This bracket fixes the end of a door closer's arm to the door frame, with two countersunk screws driven from the front. The frame's face is the datum. A 7.95 mm upright pin stands 16 mm out and carries a knuckle 11.6 mm high, which swings sideways and, with its corner toward the frame, reaches 8.2 mm past the pin's axis. A 0.9 mm clip lies on the knuckle. The pin normally stands 62.5 mm along the frame from the closer's spindle, which is 180 mm from the hinge. By moving the pin, the fitter must be able to raise the closing moment by about a fifth, or lower it. Its pull is taken as 1.2 kN at most. The bracket is seen on indoor doors, and 50,000 are made a year.

The pin needs support above and below, so the shoe is a channel, die cast in A380 aluminium. Its flanges are 13 mm apart at the pin, but the draft brings them to 12.8 mm where the knuckle's corner passes, which takes knuckle and clip with 0.3 mm to spare.

Three pairs of 8.1 mm holes lie 12.7 mm apart. In the inner pair the arm's gain goes from 242.5 / 62.5 = 3.88 to 229.8 / 49.8 = 4.61, or 19% more. The holes are drilled through both flanges in line after casting. At 2.2 mm thick, the two flanges take 1.2 kN at about 34 MPa.

The screws stand 44.5 mm apart on raised seats, 3.6 mm high, with cast countersinks. The knuckle's corner passes about 4 mm clear of them. The flanges are 24 mm deep over the middle 30 mm and slope down toward the ends of the 64.5 mm base. One degree of draft lets the casting leave its die.

The part in CadQuery (millimetres):

```python
"""Shoe."""

from math import radians, tan
import cadquery as cq

SHOE_L, SHOE_H, SHOE_DEPTH, SHOE_T, SHOE_TOP_L, SHOE_END = 64.5, 18, 24, 2.3, 30, 4
SHOE_FIXING, SHOE_HOLE, SHOE_SINK, SHOE_SEAT, SHOE_SEAT_H = 44.5, 6, 10.5, 15, 3.6
PIVOT_HOLE = 8.1
PIVOT_Y = -16
PIVOT_STEP = 12.7


def shoe_casting():
    """Its back lies on y = 0."""
    flange = (
        cq.Workplane("XY")
        .polyline([
            (-SHOE_L, 0), (-SHOE_L, -SHOE_END), (-SHOE_L / 2, -SHOE_END), (-SHOE_TOP_L / 2, -SHOE_DEPTH),
            (SHOE_TOP_L / 2, -SHOE_DEPTH), (SHOE_L / 2, -SHOE_END), (SHOE_L, -SHOE_END), (SHOE_L, 0),
        ])
        .close()
        .extrude(SHOE_H, both=True)
        .edges("|Z and <Y")
        .fillet(6)
    )
    inside, lean = SHOE_H / 2 - SHOE_T, SHOE_DEPTH * tan(radians(1))
    channel = (
        cq.Workplane("YZ")
        .polyline([
            (-SHOE_T, inside - lean), (-SHOE_T - SHOE_DEPTH, inside),
            (-SHOE_T - SHOE_DEPTH, -inside), (-SHOE_T, lean - inside),
        ])
        .close()
        .extrude(SHOE_L, both=True)
        .edges("|X and >Y")
        .fillet(1)
    )
    # raised seats for the screws
    seats = (
        cq.Workplane("XZ")
        .workplane(offset=1)
        .rarray(SHOE_FIXING, 1, 2, 1)
        .circle(SHOE_SEAT / 2)
        .extrude(SHOE_SEAT_H - 1, taper=5)
    )
    return (
        cq.Workplane("XZ")
        .rect(SHOE_L, SHOE_H)
        .extrude(SHOE_DEPTH + 1, taper=1)
        .intersect(flange)
        .cut(channel)
        .union(seats)
        .copyWorkplane(cq.Workplane("XZ", origin=(0, -SHOE_SEAT_H, 0)))
        .rarray(SHOE_FIXING, 1, 2, 1)
        .cskHole(SHOE_HOLE, SHOE_SINK, 90)
    )


pivots = (
    cq.Workplane("XY", origin=(0, PIVOT_Y, 0))
    .rarray(PIVOT_STEP, 1, 3, 1)
    .circle(PIVOT_HOLE / 2)
    .extrude(SHOE_H, both=True)
)

result = shoe_casting().cut(pivots)
```
